Please design the piece that holds a feeding boat's battery down in its deck well. The battery weighs 2.6 kg and is 181 mm long and 77 mm wide. It hangs in a tray with an ear at each end.

Take the ears' top faces as the datum. The battery's top lies 4 mm below them. An M5 screw goes down through each ear into the deck, 113 mm either side of the middle, and the moulded deck can shift each screw by 1.1 mm lengthwise. A sponge pad, 160 x 25 x 6 mm, is glued under your piece and must stay squeezed on the battery.

A lid closes the well. Its underside is 12.5 mm above the ears, falling to 10.7 mm at 126 mm from the middle. On a trailer, bumps of 3 g lift the battery with 77 N. The well is damp. We need 400 a year.

The piece is a beam between two screws 226 mm apart, with 77 N pushing up through the pad. A flat strip of 1.5 mm sheet, 32 mm wide, would bow about 8 mm and let go of the pad, which is squeezed by only 2 mm.

Folding up both long edges cures that within the height allowed. The result is a shallow channel 32 mm wide and 9 mm high, stressed to about 45 MPa at its edges. The flat between the bends is 26 mm, enough for the 25 mm pad.

The length is 246 mm, which leaves 3 mm at each end before the lid comes down. The screw holes are slots, 9 x 6 mm, with 2 mm of play each way lengthwise for the deck's scatter.

Stainless 304 suits the damp well. Laser cutting and two bends need no tool of their own.

The model, in CadQuery:

```python
"""Battery strap. A shallow channel that presses the pad on the battery."""

import cadquery as cq

MEDIUM = 1.5
TRAY_SCREW_X = 113
TRAY_SLOT, TRAY_END = (9, 6), 10  # 2 of play each way

end, half = TRAY_SCREW_X + TRAY_END, 13
bend = 2 * MEDIUM  # outside radius
width, height = 2 * (half + bend), bend + 6

inside = (
    cq.Workplane("XY", origin=(0, 0, MEDIUM))
    .box(2 * end, width - 2 * MEDIUM, height, centered=(True, True, False))
    .edges("|X and <Z")
    .fillet(bend - MEDIUM)
)

strap = (
    cq.Workplane("XY")
    .box(2 * end, width, height, centered=(True, True, False))
    .edges("|X and <Z")
    .fillet(bend)
    .cut(inside)
    .edges("|Y and >Z")
    .fillet(3)
    .faces("<Z")
    .workplane(origin=(0, 0, 0))
    .pushPoints([(-TRAY_SCREW_X, 0), (TRAY_SCREW_X, 0)])
    .slot2D(*TRAY_SLOT)
    .cutThruAll()
)

result = strap
```
